A seam welder's rail beam stands on two short posts at the back of its table. This part passes each post's load into the table's thin top.

- Datum: the table's back face and the post's middle. The top is a 6 mm steel skin, flat only from 14 to 105 mm in from that face; behind that it bends down, and in front it slopes away.
- The post is a welded steel tube, 200 mm along the table and 60 mm across. It stands 8 to 68 mm in from the back face.
- A 10 mm gusset at each end of the post, 45 to 55 mm in, reaches 28 mm beyond it.
- A knee plate lies against the table's back face, so nothing may project there.
- Load on each post: about 1 kN down, and 1.3 kN along the table if the carriage is blocked.
- Painted frame, indoors. 80 a year.

The post's rear wall stands 8 mm in from the back face, where the skin is already bending down. Welded straight to the table, that wall would have no flat seat. A plate between them bridges the bend and spreads the load over the skin.

I cut it by laser from 12 mm plate, twice the skin's thickness; S235 welds to both neighbours. It is 260 × 100 mm. The length leaves 30 mm beyond each end of the post, which holds the 28 mm gussets with 2 mm to spare. The width runs from the back face to 100 mm in, just short of where the top slopes away. That leaves 32 mm in front of the post and 8 mm behind it for the fillet welds, and keeps the back face free for the knee.

The corners have a 6 mm radius. There are no holes; welding holds everything.

The part in FreeCAD (millimetres):

```python
"""Support foot.

The origin is the middle of its underside, 50 mm in from the table's back face. X runs along the table, Y to the back, Z up.
"""

import FreeCAD as App
import Part
from FreeCAD import Vector

SUPPORT_FOOT = (260, 100, 12)


def rounded(w, h, r, t):
    """A plate centred on the origin, its upright edges rounded."""
    plate = Part.makeBox(w, h, t, Vector(-w / 2, -h / 2, 0))
    upright = [e for e in plate.Edges if abs(e.BoundBox.ZLength - t) < 1e-3]
    return plate.makeFillet(r, upright)


result = rounded(*SUPPORT_FOOT[:2], 6, SUPPORT_FOOT[2])
Part.show(result)
```
